In a hand-operated diaphragm valve, a spring shuts the valve through this part, and a screw in the rotating stem draws it up to open. It must not turn with the stem.

Heights are from the top of the valve's button, with the valve open:
- The button is 8 across, flat-topped with 0.3 chamfers, and lies below this part.
- The spring is 14 outside and 9 inside. Its upper end bears on the housing at 17.3, and it must be 15.3 long here, where it gives 340 N.
- The M3 lifting screw comes down from the stem. Its head, 5.5 across and 3 high, pulls upward at 13.3. The screw is put in and turned from below.
- The stem's end is at 16.3.
- The housing bore is 14.4.
- Travel is 0.35 down to shut. There the button takes 310 N and the screw runs 0.09 further, free.
- Dry side, no gas. 1,000 a year.

The screw's head turns against this part under 340 N, so I want a metal that does not gall on stainless steel. Brass C360 does that and turns easily.

The foot is a 14.3 flange, 2 thick, which leaves the spring its 15.3 and runs in the 14.4 bore. An 8.6 sleeve rises inside the spring's 9 mm coils and keeps them central.

The sleeve is bored 5.8 from below, so the screw's head and its key can pass. The bore stops at a 2 mm web with a 3.1 hole. The head bears on about 16 mm² of the web, which gives 21 MPa. The web's top is at 15.3, 1 mm short of the stem.

When the valve is shut, the foot presses on the button's outer ring, between 5.8 and 7.4 across, at about 19 MPa.

CAD program (CadQuery, mm):

```python
"""Push rod, with the valve open. Z = 0 is the top face of the valve's body, 3.3 above the top of the button."""

import cadquery as cq

EDGE = 0.3
LEDGE = -8
DIAPHRAGM_T = 0.1
DOME = 0.5
BUTTON_H = 4
BUTTON_Z = LEDGE + 2 * DIAPHRAGM_T + DOME
BUTTON_TOP = BUTTON_Z + BUTTON_H
SPRING_ROOM = 14.4
SPRING_GUIDE = 8.6
PUSH_T = 2
PUSH_BORE = 5.8
LIFT_SCREW = 3
LIFT_SCREW_Z = 10

top = LIFT_SCREW_Z + PUSH_T

result = (
    cq.Workplane("XY", origin=(0, 0, BUTTON_TOP))
    .circle((SPRING_ROOM - 0.1) / 2)
    .extrude(PUSH_T)
    .edges("%CIRCLE")
    .chamfer(EDGE)
    .faces(">Z")
    .workplane()
    .circle(SPRING_GUIDE / 2)
    .extrude(top - BUTTON_TOP - PUSH_T)
    .faces(">Z")
    .edges()
    .chamfer(EDGE)
    .faces(">Z")
    .workplane()
    .hole(LIFT_SCREW + 0.1)
    .faces("<Z")
    .workplane()
    .hole(PUSH_BORE, LIFT_SCREW_Z - BUTTON_TOP)
)
```
